On a small walking robot, a long arm rod and a short shin rod meet at a rigid knee, and this part joins them. Both rods are 2.5 mm in diameter. Their axes cross at the datum, and the shin turns down 50° from the arm's line.

The arm ends 1.5 mm short of the datum in a 45° wedge with a 0.9 mm tip. The wedge's two flats slope away to either side of the plane of the bend, and must set the shin's direction without a jig. The shin ends square, also 1.5 mm from the datum, and may sit at any rotation about its own axis.

Loads are small: a blocked arm presses the foot, 36.5 mm down the shin, with about 0.2 N. The part rides at the far end of an arm that is flung up in a twentieth of a second, so keep it light. One design should serve left and right; we need 40 a year.

The foot's push gives only 0.2 x 36.5 = 7 N mm at the knee, so holding the rods straight matters more than strength. Each rod gets a blind socket 6 mm deep with a 2.6 mm bore, which leaves 0.1 mm for glue. The walls are 1.1 mm, for an outside of 4.8 mm.

The arm's socket ends in a vee that beds the wedge, so the shin lies in the right plane as soon as the rod is pushed home. The wedge beds just as well half a turn round, with the shin pointing up, so see that it turns down before the glue sets. The shin's socket has a flat floor, because a round rod needs no clocking.

Between the sleeves I use a straight facet and not a full round knee, which saves a little weight at the arm's tip. About 1.5 mm of material remains between the two sockets at the inside of the bend. The shape is symmetrical about the plane of the bend, so it fits either side.

Two blind bores at an angle are simplest to print, in clear resin, with both sockets placed so that they drain.

The model, in FreeCAD:

```python
"""Elbow. About the knee; the arm comes along y. A straight facet joins the two sleeves."""

import FreeCAD as App
import Part
from FreeCAD import Vector

DOWEL = 2.5
KNEE_BEND = 50.0
SLEEVE, SLEEVE_ROUND = 4.8, 0.4  # and the blend on its rim
BORE = DOWEL + 0.1  # glue gap
LEAD_IN = 0.3  # at the mouths of the sockets
WEDGE_TIP, WEDGE_ROOM = 0.9, 0.1  # the arm ends in two flats at 45 degrees, which clock it in its socket; and the room beyond its tip
ELBOW_SOCKET = (1.5, 7.5)  # from the knee: floor, mouth
ALONG_Y = App.Placement(Vector(0, 0, 0), App.Rotation(Vector(1, 0, 0), -90))


def socket_room(floor, mouth, wedge=True):
    """The room for a dowel, along z, with its lead-in. Pushed home, a wedge's flats bed in the vee without play, and its tip stays free."""
    bottom = floor - WEDGE_ROOM * wedge
    room = Part.makeCylinder(BORE / 2, mouth - LEAD_IN - bottom, Vector(0, 0, bottom))
    room = room.fuse(Part.makeCone(BORE / 2, BORE / 2 + LEAD_IN, LEAD_IN, Vector(0, 0, mouth - LEAD_IN)))
    if wedge:
        tip = floor - WEDGE_TIP / 2
        for side in (BORE, -BORE):
            flat = Part.makePolygon([
                Vector(0, -BORE, tip),
                Vector(side, -BORE, tip),
                Vector(side, -BORE, tip + BORE),
                Vector(0, -BORE, tip),
            ])
            room = room.cut(Part.Face(flat).extrude(Vector(0, 2 * BORE, 0)))
    return room


def sleeve(start, mouth):
    """The outside of a socket, along z, with its rim blended."""
    body = Part.makeCylinder(SLEEVE / 2, mouth - start, Vector(0, 0, start))
    rim = [e for e in body.Edges if e.CenterOfMass.z > mouth - 0.001]
    return body.makeFillet(SLEEVE_ROUND, rim)


def circle_at(placement):
    """The outline of a sleeve, across z of the placement."""
    return Part.Wire(Part.makeCircle(SLEEVE / 2)).transformed(placement.toMatrix())


to_arm = App.Placement(Vector(0, 0, 0), App.Rotation(Vector(1, 0, 0), 90))
to_shin = App.Placement(Vector(0, 0, 0), App.Rotation(Vector(1, 0, 0), -KNEE_BEND)) * ALONG_Y
outside, arm_room, shin_room = sleeve(*ELBOW_SOCKET), socket_room(*ELBOW_SOCKET), socket_room(*ELBOW_SOCKET, wedge=False)

arm_end = ALONG_Y * App.Placement(Vector(0, 0, -ELBOW_SOCKET[0]), App.Rotation())
shin_end = to_shin * App.Placement(Vector(0, 0, ELBOW_SOCKET[0]), App.Rotation())
elbow = Part.makeLoft([circle_at(arm_end), circle_at(shin_end)], True, True)
elbow = elbow.multiFuse([outside.transformed(p.toMatrix()) for p in (to_arm, to_shin)]).removeSplitter()
elbow = elbow.cut(arm_room.transformed(to_arm.toMatrix()))
elbow = elbow.cut(shin_room.transformed(to_shin.toMatrix()))

result = elbow.removeSplitter()
Part.show(result)
```
